- One of the parallel arms on which a scrubbing deck, or a squeegee, rises and sinks under a cleaning robot.
- It joins two pivots 60 mm apart. Each is a shoulder screw, 8 mm across with a 6 mm shoulder, standing on a flat lug.
- In each pivot sits a flanged polymer bush: bore 8, outside 10, flange 15 × 1, length 5.5 mm in all.
- The next arm runs parallel, with its pivots 35 mm higher.
- Motion: from 13 degrees above level to 21 below, a few hundred times a day.
- Load: if the deck strikes a fixed edge, up to 950 N along the arm.
- Sprayed with water and detergent; nobody greases it.
- Eight per machine, 8,000 a year.

This is a flat bar with two holes, and the bushes fix most of it. The flange and the sheet have to fit within the 6 mm shoulder: 1 + 4 mm leaves the bush its last 0.5 mm and some play, so the link is 4 mm thick.

It is 20 mm wide with round ends, 80 mm overall. At a hole 10 mm of width remains, and 950 N over 10 × 4 mm is 24 MPa. The bush sees 950 N over 8 × 4 mm, about 30 MPa, as a rare knock. The next link, 35 mm above, stays clear through the whole swing.

Stainless 304 needs no paint, which would build up in the bush seats. The outline is laser-cut, and the two holes are reamed to 10 mm so that the bushes press in true. Tumbling takes off the burrs, and passivating cleans the cut edges.

The model, in CadQuery:

```python
"""Link."""

import cadquery as cq

link_l = 60
link_t = 4
bush_d = 10

result = (
    cq.Workplane("XY")
    .center(link_l / 2, 0)
    .slot2D(link_l + 20, 20)
    .extrude(link_t)
    .cut(
        cq.Workplane("XY")
        .pushPoints([(0, 0), (link_l, 0)])
        .circle(bush_d / 2)
        .extrude(link_t)
    )
)
```
